Inside a monitor arm's round housing (17 mm bore radius) a tube in two halves carries the balance springs and moves 24 mm forward as the arm goes down; this is the right half, 100,000 a year. Positions are from the arm's pivot, along and above its axis, with the arm up. A 28.5 mm spring seat presses back at 41 mm with up to 1,510 N, an 8 x 18 mm pin at (33.5, -11.5) drives a 4 mm link with 2.2 kN, and a 5 x 26 mm pin at (216.3, 5) drives a 3 mm link with 840 N. The outer spring is 28.8 mm across, a nut plate that travels between 160 and 207 mm must be kept from turning by 4 mm wide tabs reaching 15.6 mm out, and a 14 x 10.4 mm friction pad on a 10 mm spring rubs the housing at 30 mm. The housing is open below by a 21 mm wide slot from -34 to 76 mm. From 210 mm on it has a flat track about 12 mm above the axis, on which the tube's front end bears, and at (225, -12) a screw boss 12 mm across. An 8 mm spacer tube on the axis reaches from the pivot to the spring seat, a finger guard makes the 4 mm link 7.2 mm wide up to 9 mm short of its pin, and the nut plate's pointer, 4 mm wide, reaches 16.4 mm up.

The tube slides in the housing and needs pin seats, keyways and a pocket, all of which a mould gives in one shot. PA6-GF30 is stiff enough for the pins' loads.

The outside radius is 16.75 mm, which leaves 0.25 mm to the bore, and the wall is 2 mm. A floor of about 3.5 mm takes the spring seat. Behind it a boss holds the 8 mm pin over 6.8 mm each side of the link: 1,100 / (6.8 x 8) = 20 MPa. This boss stands out of the round, to 17.9 mm below the axis, and runs in the housing's slot with 0.4 mm to its side. The hole for the 5 mm pin is relieved near the link, so that this pin bears next to the wall.

The keyway for the tab is blind and runs over the nut plate's travel plus the slider's stroke. Its thin floor keeps the front end in one piece with the rest. The friction pad has a pocket of 14.4 x 10.8 mm, with its own walls, in this half only.

The part in CadQuery (millimetres):

```python
"""Right slider."""

import cadquery as cq
from math import cos, radians, sin, sqrt, tan

CORE_DRAFT = 2.5
PLASTIC_DRAFT = 1
PLAY = 0.2
LIFT = 40
LEAN = 2  # degrees that the screen's joint leans while it bears no screen; helps to place the far pin of the 3 mm link
FORK_PIN = (5, -18.5)
PIVOT_FLAT = 5
ARM_L = 265
ARM_R = 19.5
ARM_WALL = 2.5
TRACK_X = 210
TRACK_Y = 12.2
TIE_AT = (225, -12)
TIE_R = 5.5
BORE_R = ARM_R - ARM_WALL
POWER_L = 42
POWER_T = 4
POWER_EYES = (12, 14)
REAR_PIN = 8
REAR_PIN_L = 18
REAR_PIN_Y = -11.5
GUARD_T = 1.5
FRONT_L = 37
FRONT_T = 3
FRONT_EYES = (11, 7.5)
JOINT_PIN = (-6, -15.5)
NOSE_PIN = 5
NOSE_PIN_L = 26
NOSE_PIN_Y = 5
SLIDER_R, SLIDER_WALL, SLIDER_FROM, SLIDER_TO, FLOOR_X, FLOOR_T, STROKE = BORE_R - 0.25, 2, 21, 220.5, 41, 3.5, 25
SPRING_SEAT_T = 3
SPRING_L = 117
SPACER = (8, 6.4, FLOOR_X - PIVOT_FLAT)
NUT_T = 3.5
NUT_HUB_L = 4.5
TAB_W = 4
KEYWAY_Z = 15.8
NUT_TRAVEL = (-1, 42)
STOP_NUT_T = 3
BRAKE_L = 14
BRAKE_W = 10.4
BRAKE_Z = 6.1
SPRING_X = FLOOR_X + SPRING_SEAT_T
BRAKE_X = (SLIDER_FROM + SLIDER_WALL + FLOOR_X - FLOOR_T) / 2
NUT_X = SPRING_X + SPRING_L
STOP_NUTS = (NUT_X + NUT_TRAVEL[0] - NUT_HUB_L - STOP_NUT_T, NUT_X + NUT_TRAVEL[1] + NUT_T)


def turned(point, angle):
    """A point turned about the origin, in degrees."""
    x, y = point
    a = radians(angle)
    return cq.Vector(x * cos(a) - y * sin(a), x * sin(a) + y * cos(a), 0)


fork_pin = turned(FORK_PIN, -LIFT)
rear_pin = cq.Vector(fork_pin.x + sqrt(POWER_L**2 - (REAR_PIN_Y - fork_pin.y) ** 2), REAR_PIN_Y, 0)
joint_pin = cq.Vector(ARM_L, 0, 0) + turned(JOINT_PIN, LEAN - LIFT)
nose_pin = cq.Vector(joint_pin.x - sqrt(FRONT_L**2 - (NOSE_PIN_Y - joint_pin.y) ** 2), NOSE_PIN_Y, 0)


def slab(x0, x1, y0, y1, height, draft, corner=0):
    """A drafted block on z = 0, by its edges."""

    def outline(grow):
        sketch = (
            cq.Sketch()
            .push([((x0 + x1) / 2, (y0 + y1) / 2)])
            .rect(x1 - x0 + 2 * grow, y1 - y0 + 2 * grow)
            .reset()
        )
        return sketch.vertices().fillet(corner + grow) if corner else sketch

    if draft > 0:
        return cq.Workplane().placeSketch(outline(0)).extrude(height, taper=draft)
    top = outline(height * tan(radians(-draft))).moved(cq.Location(cq.Vector(0, 0, height)))
    return cq.Workplane().placeSketch(outline(0), top).loft()


def barrel(radius, x0, x1, draft, corner):
    """The left half of a cylinder along x, with drafted and rounded ends."""
    return (
        cq.Workplane("YZ", origin=(x0 - 1, 0, 0))
        .circle(radius)
        .extrude(x1 - x0 + 2)
        .intersect(slab(x0, x1, -2 * radius, 2 * radius, radius + 1, draft))
        .edges("%ELLIPSE")
        .fillet(corner)
    )


def slider_openings():
    """Slots for the links, the guard and the pointer, the spacer's hole, and room for the housing's track and screw boss."""
    spacer_hole = (
        cq.Workplane("YZ", origin=(SLIDER_FROM - 1, 0, 0))
        .circle(SPACER[0] / 2 + 0.5)
        .extrude(FLOOR_X - SLIDER_FROM + 2)
    )
    return (
        slab(SLIDER_FROM - 1, FLOOR_X + 1, -ARM_R, 0, POWER_T / 2 + PLAY, CORE_DRAFT)
        .union(slab(SLIDER_FROM - 1, rear_pin.x - POWER_EYES[1] / 2, -ARM_R, 0, POWER_T / 2 + GUARD_T + 0.5, CORE_DRAFT))
        .union(slab(nose_pin.x - FRONT_EYES[0], SLIDER_TO + 1, -ARM_R, ARM_R, FRONT_T / 2 + PLAY, CORE_DRAFT))
        .union(slab(NUT_X + NUT_TRAVEL[0] - STROKE - 1, SLIDER_TO + 1, TRACK_Y - 2, ARM_R, TAB_W / 2 + 1.3, CORE_DRAFT))
        .union(slab(TRACK_X - STROKE - 4, ARM_L, TRACK_Y - 0.55, 2 * ARM_R, ARM_R, 0.5, 5))
        .union(slab(TIE_AT[0] - TIE_R - STROKE - 2, ARM_L, -2 * ARM_R, TIE_AT[1] + TIE_R + 1.6, ARM_R, CORE_DRAFT, TIE_R + 2))
        .union(spacer_hole)
    )


left = False

inner, boss, key, brake = SLIDER_R - SLIDER_WALL, REAR_PIN / 2 + 2, TAB_W / 2 + PLAY, BRAKE_W / 2 + PLAY
nose_x, nose_y, nose_l, nose_w = nose_pin.x + 2, nose_pin.y + 2.5, NOSE_PIN + 9, NOSE_PIN + 9.5
room = (
    barrel(inner, SLIDER_FROM + SLIDER_WALL, FLOOR_X - FLOOR_T, PLASTIC_DRAFT, 1)
    .union(barrel(inner, FLOOR_X - 0.15, SLIDER_TO - SLIDER_WALL, 0.6, 0.3))
    .cut(cq.Solid.makeCone(boss, boss + inner * tan(radians(PLASTIC_DRAFT)), inner, rear_pin))
    .cut(slab(rear_pin.x, FLOOR_X - 1, rear_pin.y - boss + 0.5, rear_pin.y + boss - 0.5, inner, -PLASTIC_DRAFT))
    .cut(slab(nose_x - nose_l / 2, nose_x + nose_l / 2, nose_y - nose_w / 2, nose_y + nose_w / 2, inner, -PLASTIC_DRAFT, 4))
)
if not left:
    room = room.cut(
        slab(SLIDER_FROM + 1, FLOOR_X - 1, -brake - SLIDER_WALL, brake + SLIDER_WALL, inner, -PLASTIC_DRAFT)
        .translate((0, 0, BRAKE_Z - 1.5))
    )

# keyway, over the nut plate's whole travel; its floor keeps the nose in one piece
keyway = slab(
    NUT_X + NUT_TRAVEL[0] - STROKE - 1, STOP_NUTS[1] + 1.5, -key, key, KEYWAY_Z - inner + 1, PLASTIC_DRAFT, 1
).translate((0, 0, inner - 1))

slider = (
    barrel(SLIDER_R, SLIDER_FROM, SLIDER_TO, PLASTIC_DRAFT, 1)
    .union(cq.Workplane(obj=cq.Solid.makeCone(boss + 0.4, boss + 0.2, REAR_PIN_L / 2 + 1.1, rear_pin)))
    .cut(room)
    .cut(slider_openings())
    .cut(keyway)
)
if not left:
    slider = slider.cut(
        slab(-BRAKE_L / 2 - PLAY, BRAKE_L / 2 + PLAY, -brake, brake, inner, -0.6, 0.5)
        .translate((BRAKE_X, 0, BRAKE_Z))
    )
for pin, d, length in ((rear_pin, REAR_PIN, REAR_PIN_L), (nose_pin, NOSE_PIN, NOSE_PIN_L)):
    slider = slider.cut(cq.Workplane(origin=pin.toTuple()).circle(d / 2 + 0.075).extrude(length / 2 + PLAY))
# relieved, so that the pin bears next to the wall
slider = slider.cut(cq.Solid.makeCone(NOSE_PIN / 2 + 0.5, NOSE_PIN / 2 + 0.3, NOSE_PIN_L / 2 - 5, nose_pin))

result = slider if left else slider.mirror("XY")
```
